A potted speed controller sits beside each motor of a farm drone and needs a cover that also cools it. The datum is the motor's axis on the mount's flat top, with x inboard and z up. The controller fills x 78 to 152, 44 mm wide and 18.4 mm high; its nose reaches x 176.5, 22 mm wide and 22 mm high. It passes 38 A in hover and 85 A in bursts. The mount offers M3 threads at x 96 and 168, y ±32. Three 3.5 mm leads run to the motor at z 3. The motor's fixed base has a radius of 49 mm, and above it, from z 13, a ring of 54 mm radius spins; the propeller's blades sweep as low as z 53. Spray, dust and daily hosing must do no harm. The yearly need is 2,400.

The controller's heat has to reach the propeller's downwash, so the cover itself is the heat sink. At 2,400 a year a die pays, and A380 fills thin walls and fins in one shot.

The wall is 1.6 mm thick. The roof's underside lies at 18.4 mm, right on the controller, which is bonded to it. Nine fins at a pitch of 7 mm run across the arm and stand 8 mm high at the inboard end, falling to 4 mm near the motor. A hump 28 mm high clears the controller's nose.

Toward the motor the cover narrows to a duct for the three leads. It is 11 mm high, so it passes 2 mm under the spinning ring, and ends at x 50, 1 mm short of the base. Four lugs, 5 mm thick, take the M3 screws; their holes are drilled after casting. The side walls have 2° of draft or more, and powder coating protects the casting.

The model, in CadQuery:

```python
"""Controller cover. The origin is the motor's axis on the mount's flat top, z up; x points outboard, so the brief's x is negative here."""

import cadquery as cq

DIE_DRAFT = 2
SADDLE_X = -182
SADDLE_HALF = 28
FIN_SCREW_X, FIN_SCREW_Y, FIN_COVER_H, HUMP_H, FIN_X, FIN_PITCH, FIN_COUNT, FIN_WALL, FIN_LUG = (-168, -96), 32, 20, 28, -137, 7, 9, 1.6, 5
SIDES = (1, -1)
CLEAR = {3: 3.4}


def block(x, y, z, r, draft, edge=0):
    """A block over the spans x and y that runs, and narrows by its draft, from the first z to the second. r rounds its corners, edge the rim of its far end."""
    profile = cq.Sketch().rect(x[1] - x[0], y[1] - y[0]).vertices().fillet(r).reset()
    body = (
        cq.Workplane("XY", origin=((x[0] + x[1]) / 2, (y[0] + y[1]) / 2, z[0]))
        .placeSketch(profile)
        .extrude(z[1] - z[0], taper=draft)
    )
    if edge:
        body = body.faces(">Z").edges().fillet(edge)
    return body


def span(half, middle=0):
    return middle - half, middle + half


FIN_SCREWS = [(x, s * FIN_SCREW_Y) for x in FIN_SCREW_X for s in SIDES]
FIN_COVER_END, FIN_DUCT_END, FIN_DUCT_H = -72, -50, 11


def fin_cover_body(wall):
    half, low = SADDLE_HALF - 1 - wall, -int(bool(wall))
    long = block((SADDLE_X + 1 + wall, FIN_COVER_END - wall), span(half), (low, FIN_COVER_H - wall), 7 - wall, DIE_DRAFT, edge=3.5 - wall)
    hump = block((SADDLE_X + 2 + wall, FIN_X - 5 - wall), span(half - 1), (low, HUMP_H - wall), 9 - wall, 4, edge=6 - wall)
    duct = block((FIN_COVER_END - 10, FIN_DUCT_END - wall), span(17 - wall), (low, FIN_DUCT_H - wall), 5 - wall, 6)
    return long.union(hump).union(duct)


def fin_cover_skin():
    skin = fin_cover_body(0)
    for k in range(FIN_COUNT):
        skin = skin.union(block(span(1.4, FIN_X + k * FIN_PITCH), span(22), (FIN_COVER_H - 1, HUMP_H - k / 2), 1, 3))
    for x in FIN_SCREW_X:
        skin = skin.union(block(span(4.2, x), span(FIN_SCREW_Y + 4), (0, FIN_LUG), 4, DIE_DRAFT))
    return skin


def fin_cover_room():
    return fin_cover_body(FIN_WALL).union(block((FIN_DUCT_END - 8, FIN_DUCT_END + 3), span(9), (-1, 6), 1, 5))


def fin_cover_holes():
    return cq.Workplane("XY").pushPoints(FIN_SCREWS).circle(CLEAR[3] / 2).extrude(FIN_LUG + 1)


skin = fin_cover_skin()
room = fin_cover_room()
holes = fin_cover_holes()

result = skin.cut(room).cut(holes)
```
